- Large wheel of a compound gear in a racing servo; it turns its own pinion at 3,730 rpm and passes 0.07 N m at stall.
- Heights are from the underside of the compound gear, which is 3.0 tall.
- Driven by a 10-tooth pinion, module 0.3, 20 degrees, profile shift +0.4, at 8.25 mm centres, toothed from 1.4 to 3.0. The speed must fall 4.5 times.
- Carried by a hardened pinion whose teeth are trimmed to 3.03 dia; the wheel must grip it without a key.
- Below it, a neighbouring wheel turns with its top at 1.7.
- A fixed 1.5 pin stands 8.1 from the axis.
- Greased, with frequent reversals. 3,000 a year.

The ratio fixes 45 teeth, and the standard centres ask for a shift of -0.4. That makes the wheel 13.86 across, 0.4 clear of the fixed pin.

It may fill the height between the neighbour's top at 1.7 and the gear's top at 3.0. At 1.1 thick it runs 0.2 above the neighbour. The tooth load of 11 N on that width gives about 940 MPa of contact pressure at stall, so the steel is 16MnCr5, case-hardened, ground and nickel-plated.

The bore is 3.0 and is ground through the hard case into the tough core. There the pinion's trimmed teeth, 0.03 larger, bite in and carry the torque. Small lead-ins at both ends start the press. A plain disc without lightening holes can be turned and hobbed with no further milling.

The part in build123d (millimetres):

```python
"""Second wheel; z = 0 is its own underside, 1.9 above that of the compound gear."""

import math
from build123d import *

PRESSURE_ANGLE, SHIFT = 20, 0.4
TOPPING = 0.1  # modules off the pinions' tips, for a land of 0.4 module
BACKLASH = 0.015  # off each tooth before hardening and plating; with the play of the servo's gears on their pins it gives under a degree at the output
WHEEL_2 = (0.3, 45, -SHIFT)
WHEEL_2_T = 1.1
SMALL_STUB = 3
LEAD_IN = 0.15


def polar(centre, radius, angle):
    return centre[0] + radius * math.cos(math.radians(angle)), centre[1] + radius * math.sin(math.radians(angle))


def tip_d(gear):
    module, teeth, shift = gear
    return module * (teeth + 2 + 2 * shift - 2 * TOPPING * (shift > 0))


def gear_outline(gear):
    """Involute teeth, the first of them on +x."""
    module, teeth, shift = gear
    alpha = math.radians(PRESSURE_ANGLE)
    pitch, tip = module * teeth / 2, tip_d(gear) / 2
    base, root = pitch * math.cos(alpha), pitch + (shift - 1.25) * module
    thickness = module * (math.pi / 2 + 2 * shift * math.tan(alpha)) - BACKLASH

    def flank(radius, side, angle=0):
        roll = math.acos(min(base / radius, 1))
        half = thickness / (2 * pitch) + math.tan(alpha) - alpha - math.tan(roll) + roll
        return polar((0, 0), radius, angle + side * math.degrees(half))

    foot = max(base, root)
    with BuildLine(mode=Mode.PRIVATE) as tooth:
        for side in (-1, 1):
            ThreePointArc(flank(foot, side), flank((foot + tip) / 2, side), flank(tip, side))
            if root < base:
                Line(flank(root, side), flank(base, side))
        RadiusArc(flank(tip, -1), flank(tip, 1), -tip)
        RadiusArc(flank(root, 1), flank(root, -1, 360 / teeth), -root)
    return Face(Wire([edge.rotate(Axis.Z, k * 360 / teeth) for k in range(teeth) for edge in tooth.edges()]))


def turned(profile):
    """A solid of revolution about z through points (radius, z)."""
    with BuildPart() as blank:
        with BuildSketch(Plane.XZ):
            Polygon(*profile, align=None)
        revolve(axis=Axis.Z)
    return blank.part


def bore_profile(d, length, lead_in):
    """A bore with a lead-in at both ends, from its top down."""
    return [(d / 2 + lead_in, length), (d / 2, length - lead_in), (d / 2, lead_in), (d / 2 + lead_in, 0)]


def toothed(gear, profile):
    """A turned blank with teeth cut along all of its length."""
    with BuildPart() as piece:
        with BuildSketch():
            add(gear_outline(gear))
        extrude(amount=max(z for _, z in profile))
        add(turned(profile), mode=Mode.INTERSECT)
    return piece.part


gear = WHEEL_2
thickness = WHEEL_2_T
bore = SMALL_STUB
lead_in = LEAD_IN / 2

past_tips = tip_d(gear) / 2 + 1

result = toothed(gear, [(past_tips, 0), (past_tips, thickness), *bore_profile(bore, thickness, lead_in)])
```
